This arm joins a drive wheel and a castor on one side of a driverless lifting vehicle, and rocks 3 degrees wheel-down and 2.5 degrees wheel-up about a pivot that carries up to 9.3 kN. From the pivot's axis, the pivot boss is 60 mm across; the wheel's gearbox sits 230 mm behind, with a 90 mm barrel and a 100 mm square flange on M8 screws 82 mm apart; the castor's swivel axis is 200 mm ahead and 65 mm inboard of the arm's middle, under a 104 mm wide steel pad whose top is 32 mm up, with 25 mm of trail and 5.4 kN. End stops act on the arm 330 mm behind the pivot, 23.6 mm below (rubber, giving 6 mm) and 26.6 mm above its axis. The floor plate lies 49 mm below, cut out from 148 to 312 mm behind; the cover is 92 mm above. 600 a year.

Wheel and castor hang on opposite sides of the pivot, so one flat plate can join them. It is laser-cut from 20 mm S355; the seats for boss and gearbox are then bored and the four M8 holes tapped.

The castor sets the thickness. With its trail turned inwards its load acts 90 mm beside the plate, so 5.4 kN x 90 mm = 490 N m twists the neck, which is 45 mm high there. That gives about 110 MPa of shear, with 47 MPa of bending.

Round the gearbox the plate is 112 mm long and 104 mm high, just over the flange, and dips into the floor plate's cut-out. A tail 24 mm high runs on between the end stops. The front corner above the pad slopes off. A window of 104 x 44 mm between pivot and wheel takes out 0.7 kg.

The model, in build123d:

```python
"""Side rocker. X runs to the rear and Y up, which the names call Z; the origin is on the floor under the wheel's axis, and the pivot at (-230, 80)."""

from build123d import *

QUARTERS = [(-1, 1), (-1, -1), (1, 1), (1, -1)]


def grid_of(length, width, x=0, y=0):
    return [(x + i * length / 2, y + j * width / 2) for i, j in QUARTERS]


def holes(points, diameter):
    """Discs for round holes, as a sketch of their own that the caller adds or subtracts."""
    with BuildSketch(mode=Mode.PRIVATE) as pattern:
        with Locations(*points):
            Circle(diameter / 2)
    return pattern.sketch


WHEEL_D = 160
WHEEL_Z = WHEEL_D / 2
PIVOT_X = -230  # the side rockers' pivots, about which the frame would tip when it brakes; the wheels keep 30 % of the weight
ROCKER_T = 20
ROCKER_NECK = 45
ROCKER_WINDOW = (-122, 84, 104, 44)  # x, z, length, height
ROCKER_TAIL = (112, 24)  # end and height of the tail that meets the stop pads
ROCKER_EYE = 104  # height round the wheel's gearbox; the length there is 8 more
CROSS_EYE_R = 42
CASTER_X = 430
CASTER_H = 100
CASTER_PAD_T = 12
CASTER_PAD_W = 104
CASTER_PAD_CORNER = 26  # cut off the pad's corner; the rocker's nose is set back as far from the pad's front edge
BOSS_SEAT = 60.2
WHEEL_REDUCER_BARREL, WHEEL_REDUCER_SCREWS = 90, grid_of(82, 82)
PAD_Z = CASTER_H + CASTER_PAD_T


def window(x, y, length, width, radius=12):
    with BuildSketch(mode=Mode.PRIVATE) as outline:
        with Locations((x, y)):
            RectangleRounded(length, width, radius)
    return outline.sketch


def shifted(points, x, y):
    return [(x + u, y + v) for u, v in points]


low, high, eye, (tail, tail_h) = WHEEL_Z - ROCKER_EYE / 2, WHEEL_Z + ROCKER_EYE / 2, ROCKER_EYE / 2 + 4, ROCKER_TAIL
nose, heel, belly = -CASTER_X - CASTER_PAD_W / 2 + CASTER_PAD_CORNER, -CASTER_X + CASTER_PAD_W / 2 + 6, WHEEL_Z - CROSS_EYE_R
with BuildPart() as part:
    with BuildSketch() as outline:
        Polygon((nose, PAD_Z), (heel, PAD_Z), (PIVOT_X - 24, belly), (PIVOT_X + 30, belly), (-eye - 22, belly + 4), (-eye, low), (eye, low),
                (eye + 6, WHEEL_Z - tail_h / 2), (tail, WHEEL_Z - tail_h / 2), (tail, WHEEL_Z + tail_h / 2), (eye + 6, WHEEL_Z + tail_h / 2), (eye, high), (-eye, high),
                (PIVOT_X, WHEEL_Z + CROSS_EYE_R + 2), (heel, PAD_Z + ROCKER_NECK), (heel - 20, PAD_Z + ROCKER_NECK), (nose, PAD_Z + 20), align=None)
        fillet(outline.vertices().filter_by(lambda v: v.X > nose + 1), 6)
        add(window(*ROCKER_WINDOW, 20), mode=Mode.SUBTRACT)
        add(holes([(PIVOT_X, WHEEL_Z)], BOSS_SEAT), mode=Mode.SUBTRACT)
        add(holes([(0, WHEEL_Z)], WHEEL_REDUCER_BARREL), mode=Mode.SUBTRACT)
        add(holes(shifted(WHEEL_REDUCER_SCREWS, 0, WHEEL_Z), 8), mode=Mode.SUBTRACT)
    extrude(amount=ROCKER_T)

result = part.part
```
